The lever by which a pushrod turns a foam control surface on a model glider.

- Needed: 20,000 a year, four an aircraft, all alike.
- Datum: centre of the horn's seat on the foam; y aft, z away from the surface, mm.
- Rod end: a fork with a 2.0 gap and a pin of 1.6. On the tail the pin must lie right over the hinge, at y −14.5, z 12.
- Foam under the seat: 3 thick. On its far side lies a locking plate, 1.2 thick, with an opening 1.7 × 5.1 for the horn to pass into.
- Seat recess: 12.3 along y, 9.3 across.
- Force: 14 N each way along y at the pin, when the servo stalls.
- Motion: up to 25° each way; play at the pin must stay small.

Small, tough and wanted in tens of thousands, the horn is injection moulded in nylon PA6. The mould parts through the middle of the blade, so there are no slides.

The blade is 1.6 mm thick and turns freely in the 2 mm fork. It leans forward from the seat, because the pin has to lie over the hinge while the base needs foam behind it. Across its narrowest place near the foot it is about 5.9 mm wide. There 14 N at 8.7 mm gives 0.12 N m over 9.1 mm³, or 13 MPa, low for nylon.

A base of 12 × 9 × 1.2 mm spreads the load on the foam. A tongue 5 mm long in section goes through the foam and the locking plate, so glue holds the two as a clamp.

The eye is cored at 1.3 mm and drilled to 1.65 mm, which leaves the pin only 0.05 mm of play.

The model, in FreeCAD:

```python
"""Horn. Stands on z = 0; its tongue passes through the foam into the horn plate."""

import math
import FreeCAD as App
import Part
from FreeCAD import Vector

HORN_WEB, HORN_T, HORN_W, HORN_BASE_L, HORN_PLATE_T = 3, 1.6, 9, 12, 1.2
HORN_LEAN, HORN_REACH, HORN_TIP_R, TONGUE_L = 14.5, 12, 2.5, 5
PIN_D = 1.6
PIN_PLAY = 0.05
HORN_CORE_D = 1.3


def tan(degrees):
    return math.tan(math.radians(degrees))


def polar(length, degrees):
    return Vector(0, length * math.cos(math.radians(degrees)), length * math.sin(math.radians(degrees)))


bored = True


def rim(x):
    less = abs(x) * tan(1)
    points = [Vector(x, way * (HORN_BASE_L / 2 - less), z) for way, z in ((-1, less), (1, less), (1, HORN_PLATE_T - less), (-1, HORN_PLATE_T - less))]
    return Part.makePolygon(points + points[:1])


base = Part.makeLoft([rim(x) for x in (-HORN_W / 2, 0, HORN_W / 2)], True, True)

tip = Vector(-HORN_T / 2, -HORN_LEAN, HORN_REACH)
front, back = tip + polar(HORN_TIP_R, 218), tip + polar(HORN_TIP_R, 60)
front_foot = Vector(-HORN_T / 2, 1 - HORN_BASE_L / 2, 1)
back_foot = Vector(-HORN_T / 2, HORN_BASE_L / 2 - 1, 1)


def first_touch(foot, end):
    """Where the line from foot to end, a point on the tip circle, first meets that circle."""
    along = (foot - end).normalize()
    return end + along * (2 * (tip - end).dot(along))


front_touch, back_touch = first_touch(front_foot, front), first_touch(back_foot, back)
outline = Part.Wire([
    Part.LineSegment(front_foot, back_foot).toShape(),
    Part.LineSegment(back_foot, back_touch).toShape(),
    Part.Arc(back_touch, tip + polar(HORN_TIP_R, 139), front_touch).toShape(),
    Part.LineSegment(front_touch, front_foot).toShape(),
])
arm = Part.Face(outline).extrude(Vector(HORN_T, 0, 0))
bore = Part.makeCylinder((PIN_D + PIN_PLAY if bored else HORN_CORE_D) / 2, HORN_T, tip, Vector(1, 0, 0))
arm = arm.cut(bore)

tongue_h = HORN_WEB + HORN_PLATE_T + 0.8
tongue = Part.makeBox(HORN_T, TONGUE_L, tongue_h, Vector(-HORN_T / 2, -TONGUE_L / 2, 0.5 - tongue_h))

result = base.fuse([arm, tongue])
Part.show(result)
```
